In a small gearbox this gear turns the drive through a right angle, from a motor pinion to a spur gear, and runs loose on a 2 mm steel pin at up to 3,300 rpm. Heights count from the motor's axis, which crosses the pin: the acetal pinion has 9 teeth of module 0.5, a 5.7 mm tip circle, and covers 5.25 to 9.25 mm from the pin; an acetal spur gear with 36 teeth lies between -1.3 and 1.3 mm, its axis 11.25 mm away; a seat carries this gear at -4.6 mm, and another gear on the pin starts at 3.55 mm and must be held off the motor pinion. The reductions wanted are about 2.9 and 4, a jam gives 7.3 mN m, grease is applied once, and 6,000 are needed a year.

Both mating gears are acetal, so this one is moulded in nylon, PA6; unlike plastics wear each other less. A 2.15 mm bore runs straight on the greased pin.

Twenty-six face teeth give 2.89 against the motor pinion. They stand on a 1.5 mm flange, between 6.3 and 7.3 mm from the pin. Each tooth changes its section along that millimetre, because the pinion rolls at a different radius at each point.

Above the flange a 6 mm hub leads to a spur pinion with 9 teeth, which gives the ratio of 4. It runs from -1.8 to 1.8 mm, 0.5 mm past the spur gear on both sides. In a jam its teeth carry 7.3 / 2.25 = 3.2 N, or about 8 MPa over 2.6 mm of width.

A 3.3 mm collar rises to 3.4 mm. It holds the next gear above the motor pinion, whose teeth reach 2.85 mm, and leaves 0.15 mm under that gear. With the 0.1 mm above the seat, this gear has 0.25 mm of end play.

The model, in build123d:

```python
"""Crown gear."""

import math
from collections import namedtuple
from build123d import *

PIN_PLAY = 0.15  # a moulded gear on a steel pin, on the diameter
END_PLAY = 0.1
ON_FLOOR = (Align.CENTER, Align.CENTER, Align.MIN)
PIN_D = 2
MODULE, PRESSURE_ANGLE, BACKLASH = 0.5, 20, 0.1
ROOT_R = 0.12
Gear = namedtuple("Gear", "teeth shift addendum dedendum")  # in modules; the spur pinion's deep roots make room for the long teeth of the 36-tooth gear
PINION, CROWN = Gear(9, 0.3, 0.9, 1.25), 26
CROWN_PINION = Gear(9, 0.4, 0.9, 1.5)
CROWN_RING = (6.3, 7.3)
CROWN_Z = (-4.5, -3, -1.8, 1.8, 3.4)  # underside, tooth roots, foot and top of its pinion, top of its collar
CROWN_HUB_D, CROWN_COLLAR_D = 6, 3.3
LEAD_IN = 0.3


def polar(radius, angle):
    return radius * math.cos(math.radians(angle)), radius * math.sin(math.radians(angle))


def mouth(part, *centre):
    """The edge of the bore that opens at that point."""
    return min((edge for edge in part.edges().filter_by(GeomType.CIRCLE) if (edge.arc_center - Vector(centre)).length < 0.01), key=lambda edge: edge.radius)


def half_tooth(gear, radius):
    """Half the angle that an involute tooth covers at that radius, in degrees."""
    teeth, shift = gear.teeth, gear.shift
    alpha = math.radians(PRESSURE_ANGLE)
    thickness = MODULE * (math.pi / 2 + 2 * shift * math.tan(alpha)) - BACKLASH / 2
    beta = math.acos(min(MODULE * teeth / 2 * math.cos(alpha) / radius, 1))
    return math.degrees(thickness / (MODULE * teeth) + math.tan(alpha) - alpha - math.tan(beta) + beta)


def gear_outline(gear):
    """A spur gear with one tooth on +x."""
    teeth, shift, addendum, dedendum = gear
    pitch = MODULE * teeth / 2
    root, tip = pitch - MODULE * (dedendum - shift), pitch + MODULE * (addendum + shift)
    start = max(pitch * math.cos(math.radians(PRESSURE_ANGLE)), root)
    radii = (start, (2 * start + tip) / 3, tip)
    flanks = [[polar(r, side * half_tooth(gear, r)) for r in radii] for side in (-1, 1)]
    with BuildSketch() as tooth:
        with BuildLine():
            for flank in flanks:
                ThreePointArc(*flank)
            Line(flanks[0][-1], flanks[1][-1])
            Polyline(flanks[0][0], *(polar(0.9 * root, side * half_tooth(gear, start)) for side in (-1, 1)), flanks[1][0])
        make_face()
    with BuildSketch() as outline:
        Circle(root)
        with PolarLocations(0, teeth):
            add(tooth.sketch)
        fillet(outline.vertices().sort_by_distance((0, 0, 0))[:2 * teeth], ROOT_R)
    return outline.sketch


def toothed(gear, z0, z1):
    with BuildPart() as wheel:
        with BuildSketch(Plane.XY.offset(z0)):
            add(gear_outline(gear))
        extrude(amount=z1 - z0, dir=(0, 0, 1))
    return wheel.part


def crown_tooth():
    """A face-gear tooth on +x: at each radius it is the rack that rolls on the motor's pinion there."""
    tip = -MODULE * (PINION.teeth / 2 + PINION.shift - PINION.addendum)
    base = MODULE * PINION.teeth / 2 * math.cos(math.radians(PRESSURE_ANGLE))
    with BuildPart() as tooth:
        for radius in CROWN_RING:
            rolling = radius * PINION.teeth / CROWN
            half = rolling * math.radians(180 / PINION.teeth - half_tooth(PINION, rolling)) - BACKLASH / 2
            slope = math.tan(math.acos(base / rolling))
            at_root, at_tip = (half - (z + rolling) * slope for z in (CROWN_Z[1], tip))
            with BuildSketch(Plane.YZ.offset(radius)):
                Polygon((-at_root, CROWN_Z[1]), (at_root, CROWN_Z[1]), (at_tip, tip), (-at_tip, tip), align=None)
        loft(ruled=True)
    return tooth.part


under, roots, foot, shoulder, top = CROWN_Z
with BuildPart() as gear:
    with Locations((0, 0, under)):
        Cylinder(CROWN_RING[1] + END_PLAY, roots - under, align=ON_FLOOR)
        Cylinder(CROWN_HUB_D / 2, foot - under, align=ON_FLOOR)
    with PolarLocations(0, CROWN):
        add(crown_tooth())
    add(toothed(CROWN_PINION, foot, shoulder))
    with Locations((0, 0, shoulder)):
        Cylinder(CROWN_COLLAR_D / 2, top - shoulder, align=ON_FLOOR)
    Hole((PIN_D + PIN_PLAY) / 2)
    chamfer(mouth(gear, 0, 0, under), LEAD_IN)

result = gear.part
```
